Eight of these go into every rack, 16,000 a year. Each joins a corner post to a sliding centre piece, so that the rack's depth can be set.

Datum: the inside corner of the post, at the beam's mid-height; y runs along the beam. The post's front wall takes two M8 bolts, 13 from its side wall and 17.5 above and below. Its side wall takes one M8 screw at y = 31.3. Nuts must be fixed, as nobody can reach behind.

The centre piece is a channel 56.8 high and 18 wide before painting. It carries M8 nuts in two columns 25.4 apart, rows 17.5 above and below, the first at y = 56.7 when shut. It must slide out 228.6 in steps of 25.4 without dropping out sideways, and its scale marks, up to 12 tall at mid-height, must be readable.

The opposite beam end's half starts at y = 298. Corner moment 18 N·m. Indoors.

Sliding and holding the centre sideways call for a lipped channel: 62 high, 24 wide, with 11 lips, in 2 mm DC01. Inside it is 58 high, so the 56.8 centre has 1.2 bare and 0.8 after four coats of 0.1.

Ten columns at 25.4 give the nine steps. Each has two 9 holes and, between them, a 10 × 15 window for the scale. With the side screw's hole and two in the tab that makes 33 openings, or 528,000 a year, which justifies a progressive die.

The tab, 52 high, folds across the end and meets the post's front wall. Its bolts are 35 apart, so 18 N·m puts about 510 N on each. The lips start only 30 from the tab, which lets the welding electrode in to the tab's nuts.

The die turns up tab and lips and leaves the channel open; a brake then closes the flanges. The length is 297.6, so two ends never touch when shut.

CAD program (FreeCAD, mm):

```python
"""Beam end. A lipped channel along y; origin at mid-height, where the outer faces of web and tab meet."""

import math

import FreeCAD as App
import Part
from FreeCAD import Vector

T, R = 2, 2  # sheet, and its inside bend radius
BEND = R + T  # from an outer face to the start of the flat
RELIEF_PAST = 1
POST_Y = 300
M8_HOLE = 9
BEAM_H, BEAM_W, BEAM_LIP = 62, 24, 11
STEP, STEPS, BOLT_ROWS = 25.4, 10, 35
SEAM = 0.4  # a beam end stops this short of the rack's middle
BEAM_L = POST_Y - T - SEAM
COLUMN_Y = [(i + 0.5) * STEP for i in range(STEPS)]  # from the rack's middle
SCREW_Y = COLUMN_Y[-1] + STEP
WINDOW = (10, 15)
TAB_H, TAB_BOLT_X = 52, 13  # end tab
FLANGE_START = BEND + RELIEF_PAST
LIP_START = 30  # the lips begin here, which lets the welder's electrode in behind the tab


def box(x, y, length, width, height):
    # centred in z only
    return Part.makeBox(length, width, height, Vector(x, y, -height / 2))


def fillet_along_y(shape, radius):
    edges = [e for e in shape.Edges if abs(e.tangentAt(e.FirstParameter).y) > 0.99]
    return shape.makeFillet(radius, edges)


# lipped channel
channel_l = BEAM_L - FLANGE_START
beam = fillet_along_y(box(0, FLANGE_START, BEAM_W, channel_l, BEAM_H), BEND)
inside = fillet_along_y(
    box(T, FLANGE_START, BEAM_W - 2 * T, channel_l, BEAM_H - 2 * T), R
)
mouth = box(BEAM_W / 2, FLANGE_START, BEAM_W, channel_l, BEAM_H - 2 * BEAM_LIP)
electrode_gap = box(BEAM_W - FLANGE_START, 0, BEAM_W, LIP_START, BEAM_H)
beam = beam.cut(inside).cut(mouth).cut(electrode_gap)

# end tab, folded from the web
z = -TAB_H / 2
p1 = Vector(BEAM_W, 0, z)
p2 = Vector(BEND, 0, z)
p3 = Vector(0, BEND, z)
p4 = Vector(0, 2 * FLANGE_START, z)
p5 = Vector(T, 2 * FLANGE_START, z)
p6 = Vector(T, BEND, z)
p7 = Vector(BEND, T, z)
p8 = Vector(BEAM_W, T, z)
outer_mid = BEND - BEND * math.sqrt(0.5)
inner_mid = BEND - R * math.sqrt(0.5)
profile = Part.Wire([
    Part.LineSegment(p1, p2).toShape(),
    Part.Arc(p2, Vector(outer_mid, outer_mid, z), p3).toShape(),
    Part.LineSegment(p3, p4).toShape(),
    Part.LineSegment(p4, p5).toShape(),
    Part.LineSegment(p5, p6).toShape(),
    Part.Arc(p6, Vector(inner_mid, inner_mid, z), p7).toShape(),
    Part.LineSegment(p7, p8).toShape(),
    Part.LineSegment(p8, p1).toShape(),
])
tab = Part.Face(profile).extrude(Vector(0, 0, TAB_H))
beam = beam.fuse(tab).removeSplitter()

# windows and bolt holes in the web
columns = [POST_Y - T - y for y in COLUMN_Y]
windows = [box(0, y - WINDOW[0] / 2, T, WINDOW[0], WINDOW[1]) for y in columns]
web_holes = [
    Part.makeCylinder(M8_HOLE / 2, T, Vector(0, y, z), Vector(1, 0, 0))
    for y, z in [(y, z) for y in columns for z in (-BOLT_ROWS / 2, BOLT_ROWS / 2)]
    + [(POST_Y - T - SCREW_Y, 0)]
]

# bolt holes in the tab
tab_holes = [
    Part.makeCylinder(M8_HOLE / 2, T, Vector(TAB_BOLT_X, 0, z), Vector(0, 1, 0))
    for z in (-BOLT_ROWS / 2, BOLT_ROWS / 2)
]

result = beam.cut(windows + web_holes + tab_holes).removeSplitter()
Part.show(result)
```
